- A suction tool's rubber bellows must not close its own airway. This part keeps the way open.
- Datum: the lower end of the suction tube, 50 mm outside and 46 inside.
- A collar round the tube leaves a 2 mm gap between the tube's end and its own shoulder. Below that it has a 29 mm bore, down to 18 mm from the datum.
- The bellows hangs from the collar, 35.6 mm wide inside at its narrowest.
- The cup's lip is 75 mm below the datum, and its opening is 33.6 mm. The bellows may shorten by 30 mm before anything hard touches the goods.
- Air: up to 180 m³/h at 32 kPa of vacuum; the passage should be as wide as the collar allows.
- 100 a year.

The collar's 29 mm bore sets the airway. A wall of 1.4 mm gives a 26 mm passage inside a 28.8 mm sleeve, which drops in with 0.1 mm of play all round.

The sleeve is 40 mm long. It reaches 22 mm below the collar, inside the upper folds, with 3.4 mm of room to the rubber. Its end is still 35 mm above the cup's lip, so the bellows can shorten by the 30 mm asked. The lower rim is chamfered outside, so that rubber slides over it.

A flange 49 mm wide and 2 mm thick fills the gap under the tube. Collar and tube trap it, so it needs no glue or screw.

Acetal slides on rubber, is softer than metal if it meets the goods, and turns cleanly from rod at this thin wall.

The part in CadQuery (millimetres):

```python
"""Bellows insert. Its flange is trapped between the collar and the tube's end.

z points up the suction tube; the tube's lower end, the brief's datum, is at z = -360.
"""

import cadquery as cq

SUCTION_D = 50
SUCTION_Z = (-360, 130)
THROAT_D = 26
INSERT_T = 2

r, top, flange = THROAT_D / 2, SUCTION_Z[0], SUCTION_D / 2 - 0.5
profile = [
    (r, top - 40),
    (r + 1.1, top - 40),
    (r + 1.4, top - 39),
    (r + 1.4, top - INSERT_T),
    (flange, top - INSERT_T),
    (flange, top),
    (r + 1, top),
    (r, top - 1),
]

result = cq.Workplane("XZ").polyline(profile).close().revolve(360, (0, 0, 0), (0, 1, 0))
```
